Please design the short column between the hub of a microphone frame and the lifting motor above it. The faces it joins are 89 mm apart. Datum: the lower face and the axis.

Below, it stands 10 mm deep in a 25.5 mm seat. Three M3 screws come up at 9.8 mm radius, at 90°, 210° and 330°, and reach 10.5 mm into the column. On top lies a steel flange, held by four M2.5 screws at 9.8 mm radius, at 45° and every 90° from there, which reach 7.5 mm in.

The motor's 10 mm pilot passes through the flange and 2.5 mm further down; it must be centred here. The motor's 3.5 mm screw travels down the whole axis without touching.

If somebody holds an arm while the motor lifts, the column carries up to 35 N along its axis and 5.8 N m of bending at the hub. It works indoors, and one is needed a year.

A plain round column does the job: HDPE bar turned to 25.4 mm, a 0.1 mm clearance in the seat, and faced to 89 mm. The bending of 5,800 N mm over a section modulus of about 1,490 mm³, with the M3 threads taken out, is 3.9 MPa, which HDPE carries.

One 10.05 mm bore runs right through. It fits the motor's pilot at the top and leaves over 3 mm all round the travelling screw, so no second diameter is needed. Both mouths are chamfered 0.5 mm.

Plastic threads want length. The M3 threads are 12 mm deep and the M2.5 threads 9 mm, each deeper than its screw reaches, so no screw bottoms before its joint is tight. The tap drills go four pitches further. At 9.8 mm radius the M3 threads keep 1.4 mm of wall outside and 3.3 mm toward the bore.

The model, in OpenSCAD:

```openscad
// Lower mast.

$fn = 96;

eps = 0.01;

lead_in = 0.5;  // chamfer on bores, seats and rod ends
pitch = [[2.5, 0.45], [3, 0.5]];
arm_angles = [330, 210, 90];
mast_d = 25.4;
lower_mast_l = 89;
mast_screw_r = 9.8;
mast_tap_depth = 9;
flange_screw_angles = [45, 135, 225, 315];
hub_tap_depth = 12;
pilot_hole = 10.05;

// A through hole with a lead-in at each mouth.
module bore_through(d, depth) {
    r = d / 2;
    rotate_extrude()
        polygon([
            [0, -eps],
            [r + lead_in + eps, -eps],
            [r, lead_in],
            [r, depth - lead_in],
            [r + lead_in + eps, depth + eps],
            [0, depth + eps]
        ]);
}

// A blind thread, with its tap drill four pitches deeper.
module tapped_blind(d, depth) {
    p = lookup(d, pitch);
    translate([0, 0, -eps]) {
        cylinder(d = d - p, h = depth + 4 * p + eps);
        cylinder(d = d, h = depth + eps);
    }
}

module rod(d, length) {
    r = d / 2;
    rotate_extrude()
        polygon([
            [0, 0],
            [r - lead_in, 0],
            [r, lead_in],
            [r, length - lead_in],
            [r - lead_in, length],
            [0, length]
        ]);
}

difference() {
    rod(mast_d, lower_mast_l);
    bore_through(pilot_hole, lower_mast_l);
    for (a = arm_angles)
        rotate([0, 0, a])
            translate([mast_screw_r, 0, 0])
                tapped_blind(3, hub_tap_depth);
    for (a = flange_screw_angles)
        rotate([0, 0, a])
            translate([mast_screw_r, 0, lower_mast_l])
                mirror([0, 0, 1])
                    tapped_blind(2.5, mast_tap_depth);
}
```
